A thrust bearing, 19 mm outside, sits in a block and stands 0.2 mm out of its face. Its outer ring has to be held in, against 376 N in running and 1,130 N in a stall.

Measure from the screw's axis and the block's face. The block has two M2.5 threads, 23.2 apart, level with the axis. The screw's 12.5 mm shoulder turns in the middle and must not be touched.

At the end of travel the carriage comes right up to the block's face, so the part and its screw heads (1.4 high) must fit into the carriage's mouth. That is 28.2 mm round and 5.5 deep. At each side a 7.2 mm round pocket, centred 16.4 from the axis, opens into it; a screw head fills the pocket's bottom 1.7 mm.

Indoor use, 5,000 pieces a year.

Flat steel does this with no forming, so I cut it by laser from 2.28 mm S355 sheet and blacken it.

The ring is 26 across, which clears the carriage's mouth by 1.1 all round. Its 16 mm hole laps the bearing's outer ring by 1.5 and stays 1.75 away from the turning shoulder.

The screws stand too far out for a plain ring of that size, so two ears, 6 wide with rounded ends, carry the 2.9 mm holes. They reach 14.6 from the axis and pass into the carriage's side pockets with 0.4 to spare. Small R1 fillets join them to the ring.

Bearing, sheet and heads together stand 0.2 + 2.28 + 1.4 = 3.9 out, inside the 5.5 mm mouth. My heads' tightest spot is at the screw heads in the pockets: 5.2 across, they come to 3.85 from the carriage's face and, seen along the screw, lap my 4.7 mm button heads by 0.15. Both are rounded, so their edges still pass about 0.7 apart. Because the bearing stands proud, the plate presses on it and not on the block. Two M2.5 screws at 0.4 N m give about 1.6 kN, more than the stall load. The sheet's bending is to be tested.

The model, in build123d:

```python
"""Bearing retainer. Its origin is on the screw's axis, in the face that presses on the bearing, 0.2 out from the block's face; +z points away from the block."""

import math
from build123d import *

CLEARANCE = {2.5: 2.9, 3: 3.4, 4: 4.5}
BEARING_OPENING = 16
RETAINER_RING_D, RETAINER_PLATE_T = 26, 2.28  # 13 gauge sheet
RETAINER_PITCH, EAR_W, EAR_R = 23.2, 6, 1  # two M2.5


def pair(pitch, y=0.0):
    return [(-pitch / 2, y), (pitch / 2, y)]


def retainer_section():
    """A ring with two ears."""
    with BuildSketch(mode=Mode.PRIVATE) as section:
        Circle(RETAINER_RING_D / 2)
        SlotCenterToCenter(RETAINER_PITCH, EAR_W)
        fillet([v for v in section.vertices() if abs(v.Y) > 1 and abs(math.hypot(v.X, v.Y) - RETAINER_RING_D / 2) < 0.001], EAR_R)
        Circle(BEARING_OPENING / 2, mode=Mode.SUBTRACT)
        with Locations(*pair(RETAINER_PITCH)):
            Circle(CLEARANCE[2.5] / 2, mode=Mode.SUBTRACT)
    return section.sketch


with BuildPart() as plate:
    extrude(retainer_section(), RETAINER_PLATE_T, dir=(0, 0, 1))

result = plate.part
```
